Fingers turn a small water valve with this part, in front of a wall lining. Heights are from the stem shoulder that it sits on.

- Stem: brass C46500, 10 mm diameter with two flats 5.5 mm apart, full for 3.0 mm above the shoulder. The flats face along the pipe when the valve is shut, and the handle must then lie across the pipe.
- Clamped by a washer 16 mm across and an M8 nut, 13 mm across flats. The stem tip ends at 9.6 and should not stand proud.
- A fixed nut below ends at −1.5.
- Nothing may swing beyond 50 mm from the stem axis or rise above 18 mm.
- Working torque 3 N m, abuse 8 N m, and a 150 N knock. Turning it should not bend the pipe.
- Each end gets a soft cover about 1 mm thick, which must not pull off.
- Damp rooms. 60,000 a year.

Two opposite wings let the fingers apply a pure couple, so the pipe sees no sideways push. A progressive die makes the handle from one strip of S235 steel, 3 mm thick to match the stem's flats and 19 mm wide. Zinc plating deals with the damp.

The span is 80 mm, which leaves room for the covers inside the 50 mm swing. Both wings are cranked up 7 mm at 50°. Their tops reach 10 mm, just above the stem tip, and the fingers gain room behind them. The flat middle is about 23 mm long and holds the 16 mm washer clear of the bends.

The hole is 10.15 mm with flats 5.65 mm apart. At 8 N m the pressure peaks at the corners of the flats at about 229 MPa, close to the steel's yield. The brass stem is softer: annealed, it yields at about 170 MPa, so its corners may crush first, and that case needs a test. A 4 mm hole in each wing lets the cover key through, and the tips are rounded to R3.

CAD program (FreeCAD, mm):

```python
"""Handle."""

from math import radians, tan

import FreeCAD as App
import Part
from FreeCAD import Vector

FLATS = 5.5
STRIP_T = 3.0
STEM_D = 10.0
STRIP_W, SPAN, TIP_R = 19.0, 80.0, 3.0
CRANK_X, CRANK_ANGLE, RISE = 13.4, 50, 7.0  # CRANK_X: the lower bend, in the middle of the strip
BEND_R = (3.0, 4.5)  # inside the lower and the upper bend; the lower is not coined sharp
WING_X = CRANK_X + RISE / tan(radians(CRANK_ANGLE))
HOLE_PLAY = 0.15
KEY_D, KEY_X = 4.0, 31.0  # a hole in each wing keys its grip


def edge_at(shape, point):
    """The edge whose middle is nearest to the point."""
    return min(shape.Edges, key=lambda e: e.CenterOfMass.distanceToPoint(point))


def wing():
    """Half of the handle."""
    miter = STRIP_T / 2 * tan(radians(CRANK_ANGLE / 2))
    top = RISE + STRIP_T
    low_outside, low_inside = (CRANK_X + miter, 0), (CRANK_X - miter, STRIP_T)
    high_inside, high_outside = (WING_X + miter, RISE), (WING_X - miter, top)
    outline = [
        (0, 0), low_outside, high_inside, (SPAN / 2, RISE),
        (SPAN / 2, top), high_outside, low_inside, (0, STRIP_T), (0, 0),
    ]
    profile = Part.makePolygon([Vector(x, STRIP_W / 2, z) for x, z in outline])
    half = Part.Face(profile).extrude(Vector(0, -STRIP_W, 0))
    for (x, z), radius in (
        (low_inside, BEND_R[0]),
        (low_outside, BEND_R[0] + STRIP_T),
        (high_inside, BEND_R[1]),
        (high_outside, BEND_R[1] + STRIP_T),
    ):
        half = half.makeFillet(radius, [edge_at(half, Vector(x, 0, z))])
    tips = [
        edge_at(half, Vector(SPAN / 2, y, RISE + STRIP_T / 2))
        for y in (-STRIP_W / 2, STRIP_W / 2)
    ]
    return half.makeFillet(TIP_R, tips)


stem_hole = Part.makeCylinder((STEM_D + HOLE_PLAY) / 2, STRIP_T).common(
    Part.makeBox(
        2 * STEM_D, FLATS + HOLE_PLAY, STRIP_T,
        Vector(-STEM_D, -(FLATS + HOLE_PLAY) / 2, 0),
    )
)

key_hole = Part.makeCylinder(KEY_D / 2, STRIP_T, Vector(KEY_X, 0, RISE))
half = wing().cut(key_hole)
handle = half.fuse(half.mirror(Vector(0, 0, 0), Vector(1, 0, 0)))
handle = handle.cut(stem_hole).removeSplitter()

result = handle
Part.show(result)
```
